A pusher propeller has to be fixed to a motor shaft that has no thread, flat or key. Design the piece that grips the shaft and carries the propeller stack.

Distances run outward from the motor's end face:

- Shaft: 3.17 mm diameter, ending at 14 mm.
- Driver ring from 5 to 16 mm. Its bore is 6.95 mm at the motor end and narrows at 18.5° included angle to 5.1 mm.
- Propeller hub from 16 to 26 mm, bore 5.05 mm, then a 1 mm washer.
- Nut from 27 mm, M5 x 0.8, threaded 8.5 mm deep.
- Torque up to 0.17 N m. Thrust of 14 N presses the propeller towards the motor. Speed up to 17,800 rpm.
- The propeller must come off in the field without harming the shaft.

With nothing on the shaft to key to, the grip has to come from friction. A slit cone does this: the nut pulls it into the driver's taper, and it closes on the shaft. Thrust pushes the same way.

The cone falls from 7.6 to 5 mm over 8 mm. With friction of 0.15, a nut pull of about 225 N holds 0.17 N m, which is easily reached by hand with a bar. The bore is 3.2 mm, a slip fit, and 13 mm deep. The 0.5 mm slit is equally deep and ends 2 mm beyond the shaft, so the jaws can close along its whole length.

Beside the bore the 5 mm stud has only 0.9 mm of wall, which is why I choose 7075-T6. The piece is 31 mm long, turned from 8 mm bar and slit on the mill. Seven millimetres of thread enter the nut without reaching its bottom.

The part in CadQuery (millimetres):

```python
"""Collet. z runs outward from its slit end, which lies 3 mm from the motor's end face."""

import math
import cadquery as cq

COLLET_L = 31
COLLET_D = 7.6
CONE_L = 8
STUD_D = 5
COLLET_BORE, COLLET_DEPTH, SLIT_W, SLIT_L = 3.2, 13, 0.5, 13  # a slip fit on the 3.17 shaft, slit beyond its end


def tan(angle):
    return math.tan(math.radians(angle))


collet = (
    cq.Workplane("XZ")
    .polyline([
        (0, COLLET_DEPTH + COLLET_BORE / 2 * tan(31)),
        (COLLET_BORE / 2, COLLET_DEPTH),
        (COLLET_BORE / 2, 0.3),
        (COLLET_BORE / 2 + 0.3, 0),
        (COLLET_D / 2, 0),
        (STUD_D / 2, CONE_L),
        (STUD_D / 2, COLLET_L - 0.5),
        (STUD_D / 2 - 0.5, COLLET_L),
        (0, COLLET_L),
    ])
    .close()
    .revolve(360, (0, 0, 0), (0, 1, 0))
    .cut(cq.Workplane("XY").box(2 * COLLET_D, SLIT_W, 2 * SLIT_L))
)

result = collet
```
